- Joins an immersion heater to the top of its upright pressure vessel. The heater is lifted out upward for exchange, and its screws are worked from above.
- Datum: the top end of the vessel's pipe, on its axis. The pipe is 168.3 mm outside and 161.5 mm inside.
- The heater's own flange: 280 mm outside, 25 mm thick, with eight 22 mm holes on a 241.3 mm circle for M20 x 50 screws of 316 stainless steel.
- Seal: a metal C-ring, 171.3 mm outside and 163.5 mm inside, to be squeezed to exactly 3 mm.
- 14 bar design pressure. Over the seal that lifts with 1.4 x π/4 x 171.5² = 32 kN, or 4 kN a screw, besides what the ring needs.
- About 60 °C here; nitrogen of 1 ppb purity, so no elastomer seals.
- 20 a year.

The heater's flange sets the outside, 280 mm, and the eight holes on 241.3 mm. What is left to choose is how the ring is squeezed and how the screws hold.

The ring lies in a recess 171.5 mm wide and 3 mm deep. The two flanges close metal to metal, so the depth sets the squeeze however hard the screws are drawn up, and the recess's wall backs the ring against the pressure.

The holes are tapped M20. With nuts, someone would have to hold them from below, beside the vessel. The flange is 25 mm thick, so an M20 x 50 screw fills the whole thread and ends level with the underside. Stainless screws seize in dry 316L threads, and these threads can't be exchanged with the heater: the screws get nickel anti-seize paste at each fitting, kept off the ring and its recess.

The 161.5 mm bore matches the pipe, so the heater meets no step where they join. The flange is turned from 316L, drilled, tapped and electropolished, then welded to the pipe's end.

The model, in CadQuery:

```python
"""Preheater flange."""

import cadquery as cq

RING_T = 3

# PREHEATER
d = 168.3
wall = 3.4
flange = 280
flange_t = 25
circle = 241.3
bolts = 8
bolt = 20

inner = d - 2 * wall

result = (
    cq.Workplane("XY")
    .circle(flange / 2)
    .extrude(flange_t)
    .faces(">Z")
    .workplane(origin=(0, 0, flange_t))
    .cboreHole(inner, inner + 10, RING_T)
    # tapped M20; number and circle as 6 inch class 150
    .polarArray(circle / 2, 180 / bolts, 360, bolts)
    .hole(bolt)
)
```
